- Job: one of two identical halves that together form the hollow column of a robot's floor pedestal.
- Below: a 19 mm steel floor plate, 500 mm square, with each corner cut off 80 mm along both sides.
- Above: a steel top plate, 462.35 mm higher. It is 250 mm across its flats, with each corner cut off 50 mm along both sides. The column's outside follows that outline.
- Inside: four M12 anchors on a 145 mm circle, tightened from above through a 174 mm hole in the top plate. Keep that way free.
- Load: the arm above tilts the column with up to 500 N m, in any direction.
- Surroundings: machine-shop floor, coolant, knocks from trolleys.
- Needed: 4,000 a year.

The outline has four flats of 150 mm and four of about 71 mm. Folded from one sheet, the closing octagon would trap the press brake's tool. Half of it stays open and takes four 45° bends, so each half is one sheet of S235, laser-cut, folded and later painted.

The split runs down the middle of two narrow flats. Each weld then lies on flat metal, and the end flanges, about 35 mm long, are wide enough for the brake.

I use 4.76 mm plate with a 6 mm inside bend radius. The closed column has a section modulus of at least 250 cm³ in any direction, so 500 N m gives 500,000 / 250,000 = 2 MPa. Strength doesn't set the thickness; this plate gives a stiff wall that withstands knocks and welds well to the thick end plates. The shell is 462.35 mm high with square ends, which stand flat on both plates for welding.

The model, in OpenSCAD:

```openscad
// Column shell. Half the column; the seams run down two of the narrow faces. Its corners have the brake's radius

$fn = 96;

PEDESTAL_H = 500;
PLATE = 4.76;
HEAVY = 19.05;
COLUMN_W = 250;
COLUMN_CUT = 50;
COLUMN_BEND = 6;
TOP_T = 18.6;      // the top plate as ground flat after welding
COLUMN_H = PEDESTAL_H - HEAVY - TOP_T;

module octagon(w, cut) {
    a = w / 2;
    b = w / 2 - cut;
    polygon([[a, b], [b, a], [-b, a], [-a, b], [-a, -b], [-b, -a], [b, -a], [a, -b]]);
}

module column_section(inset) {
    radius = COLUMN_BEND + PLATE - inset;
    offset(r = radius)
        offset(delta = -radius)
            octagon(COLUMN_W - 2 * inset, COLUMN_CUT - inset * (2 - sqrt(2)));
}

linear_extrude(height = COLUMN_H)
    difference() {
        rotate(45) column_section(0);
        rotate(45) column_section(PLATE);
        translate([-COLUMN_W, 0]) square([2 * COLUMN_W, COLUMN_W]);
    }
```
